Striking this part stops a robotic mower. It must work from a blow at the middle or at either end, bear 150 N, and be seen at once, outdoors, for years.

It sits in a well in the console. Datum: the well's floor, its rear wall and the mower's middle plane.
- The well is 267.4 mm wide. The hatch's edge lies 36.7 mm ahead of the rear wall. Over the middle 116 mm, fingers reach between hatch and bar.
- Two sleeves, 16.7 mm ahead of the wall and 115 mm to each side, have a 9.1 mm bore and end 12 mm below the floor.
- Round each sleeve's mouth stands a spring, 14 mm across and 18 mm long as fitted.
- Midway between the sleeves is a 10.8 mm hole. Below it, a 30 mm washer carried by the bar holds a switch's lever up, with its upper face 16 mm below the floor. The switch opens after 2.3 mm.
- Round that hole a hood over the switch's terminals stands 8 mm above the floor, under the bar, which must clear it at full travel. The hood is 15.6 mm from front to back, centred on the hole, and reaches from 7.8 mm left of the middle plane to 28 mm right of it.
- Travel: 6 mm.

A blow at one end is the hard case: that end, 133 mm out, sinks 6 mm while the far post stays up, so the middle sinks 6 x 115 / 248 = 2.8 mm, which is more than the switch's 2.3. For this the bar has to rock. Its 8.5 mm posts therefore have 0.6 mm of play in the sleeves.

I mould it in red ASA, which holds its colour in the sun. It is a hollow beam, 266 x 34 mm, with walls of 2.5 mm and a well-rounded top. Its foot stands 6 mm above the floor, so a 150 N push ends on the floor along the bar's edge and not on the posts.

The two outer posts end level with the sleeves, where a screwed washer keeps the bar in. The middle post is 4 mm longer and carries the switch's washer. A long screw runs up each post and stiffens it. Crossed ribs round the posts seat the springs. The front is cut back in the middle for the fingers.

CAD program (build123d, mm):

```python
"""Stop bar, in the mower's coordinates: the nose points to -x and the left side to -y. The well's floor lies at z = 284, its rear wall at x = -61.3 and the middle plane at y = 0.
The top, below, is the mower's top surface; the bar's own lies 3 mm higher."""

import functools
import math
from build123d import *

STOP_TRAVEL = 6
RIB = 2.4
DRAFT = 1
RIB_DRAFT = 0.7
ROOT_R = 1
PILOT = 3.35
CROWN_X, CROWN_Z, CROWN_R, CAMBER_R = -85, 310.5, 1030, 2000  # the top's highest point, and its radii along and across
GRIP_Y = 58
GRIP_Z = 284
STOP_X, STOP_Y = (-96, -62), 133
STOP_POST, STOP_SLEEVE_Z, STOP_SPRING = (-78, 115), 272, 18  # guide posts, the end of their sleeves, the springs' fitted length
STOP_PAD_Z = 268


def slope(degrees):
    return math.tan(math.radians(degrees))


def rounded_wire(x0, x1, y0, y1, z, r):
    wire = Wire.make_polygon([(x0, y0, z), (x1, y0, z), (x1, y1, z), (x0, y1, z)])
    return wire.fillet_2d(r, wire.vertices()) if r > 0 else wire


def block(x0, x1, y0, y1, z0, z1, r=0, draft=DRAFT):
    """A block of these sizes at z0, with corners of radius r, that narrows by its draft toward z1."""
    (x0, x1), (y0, y1), d = sorted((x0, x1)), sorted((y0, y1)), abs(z1 - z0) * slope(draft)
    if not r and not d:
        return Solid.make_box(x1 - x0, y1 - y0, abs(z1 - z0), Plane((x0, y0, min(z0, z1))))
    return Solid.make_loft([rounded_wire(x0, x1, y0, y1, z0, r), rounded_wire(x0 + d, x1 - d, y0 + d, y1 - d, z1, r and max(r - d, 0.3))], ruled=True)


def peg(x, y, z0, z1, d, draft=DRAFT):
    """An upright round of diameter d at z0, that narrows by its draft toward z1."""
    base, high = Plane((x, y, z0), x_dir=(1, 0, 0), z_dir=(0, 0, z1 - z0)), abs(z1 - z0)
    return Solid.make_cone(d / 2, d / 2 - high * slope(draft), high, base) if draft else Solid.make_cylinder(d / 2, high, base)


def rib(p, q, z0, z1, t=RIB):
    """A wall between two points of the plan, t thick at z0."""
    return keel(p, q, z0, z1, t, [abs(z1 - z0) * slope(RIB_DRAFT)] * 2)


def keel(p, q, z0, z1, t, runs):
    """A rib whose ends slope, each over its run."""
    length, less = math.dist(p, q), abs(z1 - z0) * slope(RIB_DRAFT)
    root, top = [[(x0, -half, z), (x1, -half, z), (x1, half, z), (x0, half, z)] for x0, x1, half, z in ((0, length, t / 2, z0), (runs[0], length - runs[1], t / 2 - less, z1))]
    sides = [[root[k - 1], root[k], top[k], top[k - 1]] for k in range(4)]
    return Solid(Shell([Face(Wire.make_polygon(corners)) for corners in (root, top, *sides)])).fix().moved(Location((*p, 0), (0, 0, math.degrees(math.atan2(q[1] - p[1], q[0] - p[0])))))


def pilot(x, y, mouth, end, d=PILOT):
    return peg(x, y, mouth, end, d, RIB_DRAFT)


def inside_edges(shape, hollow=False):
    """The edges along which two faces meet in a sharp inside corner; for a hollow, those of the piece round it."""
    met, found = {}, []
    for face in shape.faces():
        for edge in face.edges():
            normal = face.normal_at(edge @ 0.5)
            if edge in met and normal.cross(met[edge]).dot(edge % 0.5) * (1 if hollow else -1) > 0.7:
                found.append(edge)
            met[edge] = normal
    return ShapeList(found)


def crown_z(x, y=0):
    return CROWN_Z - CROWN_R + math.sqrt(CROWN_R**2 - (x - CROWN_X) ** 2) - y * y / (2 * CAMBER_R)


@functools.cache
def crown(depth=0):
    """All that lies under the top's surface, taken so much lower."""
    half, wires = 300 + depth, []
    for k in range(6):
        x = -470 - depth + k * (122 + depth * 0.4)
        top = [Vector(x, y, crown_z(x, y) - depth) for y in (-half, 0, half)]
        foot = [Vector(x, y, 90 - depth) for y in (half, -half)]
        wires.append(Wire([Edge.make_spline(top), *Wire.make_polygon([top[2], *foot, top[0]], close=False).edges()]))
    return Solid.make_loft(wires)


def stop_form(inset=0):
    """The stop bar: a beam with rounded edges that follows the top's camber."""
    (x0, x1), foot = STOP_X, GRIP_Z + STOP_TRAVEL - bool(inset)
    with BuildPart() as form:
        add(block(x0 + inset, x1 - inset, -STOP_Y + inset, STOP_Y - inset, foot, 320, 8 - inset, 2))
        add(crown(-3 + inset), mode=Mode.INTERSECT)
        fillet(form.faces().sort_by(Axis.Z)[-1].edges(), 5.5 - inset)
        add(block(x0 - 20, x0 + 5 + inset, -GRIP_Y - inset, GRIP_Y + inset, GRIP_Z + 13 - inset, 320, 8 + inset, -12), mode=Mode.SUBTRACT)  # room for the fingers
    return form.part


x, y = STOP_POST
seat, posts = GRIP_Z + STOP_SPRING, ((-y, STOP_SLEEVE_Z), (0, STOP_PAD_Z), (y, STOP_SLEEVE_Z))
with BuildPart() as room:
    add(stop_form(2.5))
    for at, end in posts:
        add([peg(x, at, end, 315, 8.5, -RIB_DRAFT), rib((x - 9, at), (x + 9, at), 315, seat, 2), rib((x, at - 9), (x, at + 9), 315, seat, 2)], mode=Mode.SUBTRACT)
with BuildPart() as part:
    add(stop_form())
    add(room.part, mode=Mode.SUBTRACT)
    add([peg(x, at, end, seat - 1, 8.5, -RIB_DRAFT) for at, end in posts])
    fillet([edge for edge in inside_edges(part.part) if (edge @ 0.5).X < x - 9.5], ROOT_R)  # round the room for the fingers
    add([peg(x, at, end - 1, end + 18, 5.2, RIB_DRAFT) + pilot(x, at, end + 17, crown_z(x, at) + 0.4) for at, end in posts], mode=Mode.SUBTRACT)  # a long screw runs up each post and stiffens it

result = part.part
```
